When a paralysed wearer stands in our exoskeleton, the knee is kept from buckling by a plastic shell in front of the shin. It pushes back with up to 900 N. Your part lies between shell and leg.

The shell's leg side has a flat 24 mm wide in the middle, then on either hand a 50° bend of 40 mm radius and a 22 mm straight wing. It is 116 mm high with 20 mm corners. Two M4 screws, flush with its surface, sit on the centre line 17 mm above and below the middle; a technician has to reach them now and then.

The skin has no feeling, sweats, and may be under load for three hours. Pads are washed between patients. Two to a frame makes 200 a year.

Pressure and edges are the danger on skin that cannot complain. I use 8 mm spacer fabric: it gives, lets air through, and can be washed, which a closed foam with a cover does less well.

The pad follows the shell and overlaps it all round, by 5 mm at top and bottom and 4 mm at each wing, so that the shell's rim never meets the leg. Bent to shape it faces the shin with some 106 × 126 mm, and 900 N spread evenly is 0.07 MPa. That is too much for three hours: it is about 500 mmHg, where some 32 close the skin's capillaries, and the edge of the shin bone takes more than the mean. Held for an hour or two it can kill the skin, and no pad that fits a shin is sixteen times as large. So the 900 N may only come as a passing peak, and every pad goes out with a sheet for the frame's instructions: the wearer sits with the shins unloaded for two minutes in every quarter of an hour, twelve times in the three hours, and someone looks at the skin after each session. A red mark that has not faded in half an hour keeps the wearer out of the frame until it has.

Flat, it is a plain rectangle of about 139 × 126 mm with 24 mm corners, cut hot so that the edge seals itself and needs no hem, which would be one more ridge. There are no holes over the screws, as a hole's edge would press too. The pad goes on with hook-and-loop tape and peels off to reach them.

The model, in OpenSCAD:

```openscad
// Shin pad. X across the shin, Y toward the leg, Z along the shin; the middle of the shell's leg side is at (71, -59.5, 0).

$fn = 96;

PAD_T = 8;
ARM_T = 5;
ARM_FRONT = -66;
SHIN_X = 71;
SHELL_T = 4;
SHELL_Y = ARM_FRONT + ARM_T / 2 + SHELL_T;

half = 12;      // half of the flat middle
turn = 50;      // bend between the middle and each wing
wing = 26;      // flat length of each wing
r = 42 - (SHELL_T + PAD_T) / 2;  // bend radius at the middle of the padding
width = 126;
corner_r = 24;
steps = 32;     // facets per bend
eps = 0.01;

function reversed(points) = [for (i = [len(points) - 1:-1:0]) points[i]];

// One bend and wing, at a distance d outside the centre line.
function side(d) = [
    for (i = [0:steps])
        let (a = turn * i / steps)
        [half + (r + d) * sin(a), r - (r + d) * cos(a)],
    [half + (r + d) * sin(turn) + wing * cos(turn),
     r - (r + d) * cos(turn) + wing * sin(turn)]
];

// The whole curve, from the left wing's end to the right one's.
function shin_curve(d) = concat([for (p = reversed(side(d))) [-p[0], p[1]]], side(d));

// What rounding takes off the upper corner of the right wing.
module corner_cut() {
    translate([half + r * sin(turn), r - r * cos(turn), 0])
        rotate([0, 0, turn])
            translate([wing - corner_r, 0, width / 2 - corner_r])
                rotate([90, 0, 0])
                    linear_extrude(height = PAD_T + 2 * eps, center = true)
                        difference() {
                            square(corner_r + eps);
                            circle(corner_r);
                        }
}

// 900 N press it on the shin with 0.07 MPa, so its instructions have the wearer sit with the shins unloaded for two minutes in every quarter of an hour.
module shin_pad() {
    translate([SHIN_X, SHELL_Y + PAD_T / 2, 0])
        difference() {
            linear_extrude(height = width, center = true)
                polygon(concat(shin_curve(PAD_T / 2), reversed(shin_curve(-PAD_T / 2))));
            for (mx = [0, 1], mz = [0, 1])
                mirror([mx, 0, 0])
                    mirror([0, 0, mz])
                        corner_cut();
        }
}

shin_pad();
```
